Needed: 600 a year of a guide block that lets a track's front wheel move fore and aft to tension the belt. One sits on each end of the wheel's hub.

Datum: the hub's axis.

- Hub: a journal of 32.85 diameter, with a shoulder of 46 diameter behind it. The two shoulders are 31 apart.
- Two aluminium frame plates, 5 thick, stand 40 apart, inner face to inner face. Each has a slot 37.4 high and 63 long with corner radii of 10. The block must travel 26 in it.
- Above and below the slot, at the rear end of the travel, fixed sleeves come within 24 of the slot's centre line.
- Loads per block: 200 N on the slot's lower edge all the time, 350 N when a stone jams under the belt, and up to 700 N sideways against the plate when the vehicle turns.
- Mud, water, no lubrication. The block should wear, not the plate.

A dry, dirty slide against bare aluminium calls for a plastic that takes up little water and wears before the plate does. That is acetal, milled from sheet in one set-up.

The body is 37 square with corners of 10 like the slot's. This gives 26 of travel and 0.4 of play in height. It is 5 thick, the full depth of the plate. Its straight edge bears on 17 × 4.2 mm, which is 2.8 MPa at 200 N and 4.9 at 350.

A flange 4.2 thick lies between the hub's shoulder and the plate. Two flanges and the 31 hub fill 39.4 of the 40, and 0.6 of end play remains. Flanges 2 thick would fill only 35 with the hub, and with 5 of end play a block could slip right out of its slot. The flange is 40 × 46: it overlaps the slot by 4.3 above and below, which takes 700 N at 2 MPa, and passes the sleeves with 1 mm to spare. The bore is 33, and a 0.5 chamfer leads the body into the slot.

The part in CadQuery (millimetres):

```python
"""Idler slider. X runs along the slot. Its flange lies between the hub's shoulder and the frame plate."""

import cadquery as cq

PLATE = 5
SLIDER_W, SLIDER_CORNER, SLIDER_BORE = 37, 10, 33  # an acetal block on each end of the idler's hub slides in the frame plate's slot
SLIDER_FLANGE, SLIDER_FLANGE_T, SLIDER_LEAD = (40, 46, 4), 4.2, 0.5  # length, height and corner of its flange, which takes the side load; its thickness leaves the hub 0.6 of end play

flange_l, flange_h, flange_corner = SLIDER_FLANGE

block = (
    cq.Workplane("XY")
    .workplane(offset=SLIDER_FLANGE_T)
    .rect(SLIDER_W, SLIDER_W)
    .extrude(PLATE)
    .edges("|Z")
    .fillet(SLIDER_CORNER)
    .faces(">Z")
    .edges()
    .chamfer(SLIDER_LEAD)
)

result = (
    cq.Workplane("XY")
    .rect(flange_l, flange_h)
    .extrude(SLIDER_FLANGE_T)
    .edges("|Z")
    .fillet(flange_corner)
    .union(block)
    .faces(">Z")
    .workplane(origin=(0, 0, 0))
    .hole(SLIDER_BORE)
)
```
